- One link of an open drive chain on a toy car; 29 equal links make a loop, and a car has two loops.
- Sprockets: eight round teeth, 5.4 mm wide, at 8.15 mm pitch. The seats between them have their floor 9.2 mm from the axis, with a pitch radius of 10.65 mm.
- The loop's path round both sprockets is 235.3 mm, on fixed centres. Nothing takes up slack.
- Pull: 9 N with the motor stalled, up to 55 N when a child pushes the car.
- Children join the links with a thumb, and no loose pins may be needed.
- Runs dry, indoors and out, in dust.
- 5.8 million a year.

At 5.8 million a year, one piece that joins to its own copy is the answer. I mould it in acetal, which springs back after a snap and runs dry.

A 2.8 mm bar sits on the sprocket, between plates 6 mm apart that leave 0.3 mm beside each tooth. The plates step outward at the other end, where their eyes take the next link's 1.8 mm pins. The pins reach 0.8 mm into the eyes, 0.5 mm of it at full diameter, so 55 N bears with 27.5 / (1.8 x 0.5) = 31 MPa. Ramps inside the plates, up to 0.6 mm deep, let the pins spread them gradually.

The eye has 0.25 mm of play, so I mould it 8.075 mm from the bar. A pulled link then measures 8.2 mm and the loop 237.8 mm, which leaves 2.5 mm of slack. Two slides in the mould draw the eyes.

CAD program (CadQuery, mm):

```python
"""Chain link. The bar lies on y; the eyes, along x, snap over the next link's pins. -z faces the sprockets."""

import cadquery as cq

LEAD_IN = 0.3
PITCH = 8.15
LINK_BAR_D, LINK_PIN_D, LINK_EYE_D = 2.8, 1.8, 2.05
LINK_INSIDE, LINK_PLATE, LINK_PLAY, LINK_H, LINK_SKIRT, LINK_SHOULDER = 6, 1, 0.15, 4.2, 2.9, 2.5
LINK_SLACK = 0.05  # pulled up against the play in its eyes, a link is so much longer than the sprockets' pitch
LINK_SNAP = 0.8  # each pin reaches so far into the next link's eye
LINK_RAMP_W, LINK_RAMP_DEPTH = 2, 0.6  # ramps inside the plates, above and below each eye, let the pins spread them
LINK_CRANK = (2.9, 4.9)
EYE_X = PITCH + LINK_SLACK - (LINK_EYE_D - LINK_PIN_D) / 2


def across(points, x0, x1):
    """A side profile (y, z), drawn out from x0 to x1."""
    return cq.Workplane("YZ", origin=(x0, 0, 0)).polyline(points).close().extrude(x1 - x0)


a, r = LINK_INSIDE / 2, LINK_H / 2
b = a + LINK_PLATE + LINK_PLAY

shoulders = (
    cq.Workplane("XZ", origin=(LINK_CRANK[1], 0, -LINK_SKIRT))
    .rect(PITCH + 0.5 - LINK_CRANK[1], LINK_SKIRT + LINK_SHOULDER, centered=False)
    .extrude(-b - LINK_PLATE)
    .edges("|Y")
    .fillet(0.4)
)
eye = cq.Workplane("XZ").moveTo(EYE_X, 0).circle(LINK_EYE_D / 2).extrude(-b - LINK_PLATE)
crank = (
    cq.Workplane("XY", origin=(0, 0, -LINK_H))
    .polyline([
        (-r, a),
        (LINK_CRANK[0] + 0.5, a),
        (LINK_CRANK[1] + 0.5, b),
        (PITCH + r, b),
        (PITCH + r, b + LINK_PLATE),
        (LINK_CRANK[1], b + LINK_PLATE),
        (LINK_CRANK[0], a + LINK_PLATE),
        (-r, a + LINK_PLATE),
    ])
    .close()
    .extrude(2 * LINK_H)
)
plate = (
    cq.Workplane("XZ")
    .moveTo(PITCH / 2, 0)
    .slot2D(PITCH + LINK_H, LINK_H)
    .extrude(-b - LINK_PLATE)
    .union(shoulders)
    .cut(eye)
    .intersect(crank)
)
for s, edge in ((1, LINK_SHOULDER), (-1, LINK_SKIRT)):
    ramp = [(b, s * (LINK_EYE_D / 2 + LEAD_IN)), (b + LINK_RAMP_DEPTH, s * edge), (b, s * edge)]
    plate = plate.cut(across(ramp, EYE_X - LINK_RAMP_W / 2, EYE_X + LINK_RAMP_W / 2))

pins = (
    cq.Workplane("XZ")
    .cylinder(2 * (b + LINK_SNAP), LINK_PIN_D / 2)
    .edges("%CIRCLE")
    .chamfer(LEAD_IN)
)
bar = cq.Workplane("XZ").cylinder(LINK_INSIDE + LINK_PLATE, LINK_BAR_D / 2)

result = pins.union(bar).union(plate).union(plate.mirror("XZ"))
```
